We need the screw that winds a pair of stabiliser feet up for travel. The feet hang on a vertical post, tapped M20 for 45 mm from its top and bored 25 mm below that. The post cannot turn.

Heights are from the floor. With the feet down the post's top is at 331 mm, and it must rise by 90. Above it is a fixed cap from 430 to 440 mm with an 18.5 mm hole. A thrust washer, 32 × 18 × 1.5 mm, lies on each face of the cap. On the upper washer stands a crank with a 63 mm arm, whose hub is 16 mm high, bored 18 mm and cross drilled 4 mm at mid-height.

The feet weigh about 300 N and together push up with as much as 4 kN in use. They must stay wherever the crank is left. 100 a year, greased, on dusty sites.

The feet must stay put without a brake, so the thread has to lock itself. M20 × 2.5 rises only 2.5 / (π × 18.4), or 2.5°, which is less than the friction angle of greased steel. The price is 36 turns for 90 mm.

The screw is turned in one piece from C45. A collar, 32 mm across and 6 mm thick, sits under the cap and takes the upward push through the lower washer. The crank's hub takes the weight above. There is 0.3 mm of play between them.

The threaded part is 121.2 mm long. With the feet down, 30 mm of it is still in the post, one and a half diameters. With them up, the post stops 1.2 mm short of the collar. A relief groove under the collar lets the threading tool run out.

The upper journal is 17.96 mm, to turn in the cap and fit the crank. A 4 mm cross hole takes the crank's pin. The surface is blackened.

The part in CadQuery (millimetres):

```python
"""Jack screw. Its greased thread rises 2.5 degrees and locks itself, so the feet stay wherever they are left. 36 turns at 30 N on the crank lift them.

z = 0 is the top of the collar, 428.2 above the floor, and z runs up.
"""

import cadquery as cq

REAR_TOP = 440
POST_TOP = 331
POST_CAP_T = 10
JACK_D, JACK_COLLAR_T, JACK_PLAY, JACK_GRIP, JACK_RELIEF = 18, 6, 0.3, 30, (16.4, 4.15)  # an M20 screw winds the post up and down
CRANK_HUB_H = 16
STUD_D = 20
THRUST_WASHER = (32, 18, 1.5)
PIN_FIT = 0.04
CROSS_PIN_D = 4
JACK_Z = REAR_TOP - POST_CAP_T - THRUST_WASHER[2] - JACK_PLAY  # top of the jack screw's collar
CRANK_Z = REAR_TOP + THRUST_WASHER[2]


def ring_groove(root, z, width):
    return cq.Workplane("XY", origin=(0, 0, z)).circle(root).circle(root / 2).extrude(width)


JACK_THREAD_L, JACK_TOP = JACK_Z - JACK_COLLAR_T - POST_TOP + JACK_GRIP, CRANK_Z + CRANK_HUB_H - JACK_Z


def jack_blank():
    return (
        cq.Workplane("XY")
        .circle(THRUST_WASHER[0] / 2)
        .extrude(-JACK_COLLAR_T)
        .union(cq.Workplane("XY").circle(STUD_D / 2).extrude(-(JACK_COLLAR_T + JACK_THREAD_L)))
        .union(cq.Workplane("XY").circle((JACK_D - PIN_FIT) / 2).extrude(JACK_TOP))
        .faces("<Z")
        .edges()
        .chamfer(1.5)
        .faces(">Z")
        .edges()
        .chamfer(1)
    )


root, width = JACK_RELIEF
cross_pin = (
    cq.Workplane("XZ", origin=(0, 0, JACK_TOP - CRANK_HUB_H / 2))
    .circle(CROSS_PIN_D / 2)
    .extrude(JACK_D, both=True)
)
screw = jack_blank().cut(ring_groove(root, -JACK_COLLAR_T - width, width)).cut(cross_pin)

result = screw
```
